An antenna mast stands near the edge of a drone's thin canopy. A knock on it would crack the 2 mm ABS, so the canopy needs backing from inside.

Datum: the canopy's upright axis, and its lower rim as z = 0.

- Mast axis at x 82, y 156.
- The roof's underside is a sphere of radius 518, centred at z -413. Beyond about 183 mm from the axis it is one of radius 1,998, centred at z -1,918.
- Under the mast a flat, 18 mm across, lies at z 79, with flanks falling at 50°.
- The skirt's inner face passes 23 mm outboard of the mast axis at z 72, measured square to it, at 60° from x. It leans in 3° and meets the roof with a 3 mm radius.
- A washer 16 mm across and a 13 mm nut tighten against the flat.
- It stays in place for good.
- 60 a year.

The part has to fill a corner where two domes, a leaning skirt and the mast's raised pad meet. Sixty a year don't pay for a mould, and milling these curves would be slow, so it is printed. ABS bonds well to an ABS canopy.

It is a ring 54 mm across round the mast. At that size it reaches past the 23 mm to the skirt, so a sideways knock goes into roof and skirt together instead of into the edge of one hole.

Its underside is flat at z 67.5. That leaves about 2.5 mm of thickness beside the skirt and about 15 mm toward the middle of the canopy. The 20 mm bore clears the washer by 2 mm all round, so the nut clamps the canopy wall itself.

CAD program (CadQuery, mm):

```python
"""Mast backing. Bonded into the corner of roof and skirt, so that a knock on the mast doesn't crack the canopy"""

from math import cos, radians, tan
import cadquery as cq

CANOPY_WALL = 2
CANOPY_DRAFT = 3
CANOPY_CORNERS = [(190, 55), (150, 150), (55, 205)]
CANOPY_CORNER, CANOPY_EDGE = 14, 5
SHELF_CREST, SHELF_RADIUS = 82, 2000
HOOD_CREST, HOOD_RADIUS, HOOD_HALF, CREASE_SLOPE = 107, 520, 134, 50
MAST_AT = (82, 156)
MAST_PAD_Z = 81
MAST_PAD_D = 20
BACKING_D, BACKING_HOLE, BACKING_Z = 54, 20, 67.5


def four_ways(corners):
    """An outline that is symmetric about both axes, from its corners in the first quadrant."""
    half = [*corners, *((-x, y) for x, y in reversed(corners))]
    return [*half, *((-x, -y) for x, y in half)]


def crown(crest, radius, inset):
    return cq.Workplane("YZ", origin=(0, 0, crest - radius)).sphere(radius - inset)


def canopy_form(inset):
    """The canopy around the mast as a solid, inset under its skin."""
    slope, foot = tan(radians(CREASE_SLOPE)), SHELF_CREST - 22
    hood = (
        cq.Workplane("XY", origin=(0, 0, foot))
        .circle(CANOPY_CORNERS[0][0] + 4)
        .extrude(HOOD_CREST)
        .intersect(cq.Workplane("XY").box(2 * HOOD_HALF, 3 * CANOPY_CORNERS[-1][1], 4 * HOOD_CREST))
        .intersect(crown(HOOD_CREST, HOOD_RADIUS, inset))
    )
    top = MAST_PAD_D / 2 - inset * tan(radians(CREASE_SLOPE / 2))
    pad = cq.Workplane(
        obj=cq.Solid.makeCone(top + 9 / slope, top, 9, pnt=cq.Vector(*MAST_AT, MAST_PAD_Z - inset - 9))
    )
    # offsetting in and back out rounds the corners of the rim
    return (
        cq.Workplane("XY")
        .polyline(four_ways(CANOPY_CORNERS))
        .close()
        .offset2D(-CANOPY_CORNER)
        .offset2D(CANOPY_CORNER - inset / cos(radians(CANOPY_DRAFT)))
        .extrude(HOOD_CREST, taper=CANOPY_DRAFT)
        .intersect(crown(SHELF_CREST, SHELF_RADIUS, inset))
        .faces("%SPHERE")
        .edges()
        .fillet(CANOPY_EDGE - inset)
        .union(hood)
        .union(pad)
    )


backing = (
    cq.Workplane("XY", origin=(*MAST_AT, BACKING_Z))
    .circle(BACKING_D / 2)
    .circle(BACKING_HOLE / 2)
    .extrude(HOOD_CREST)
    .intersect(canopy_form(CANOPY_WALL))
)

result = backing
```
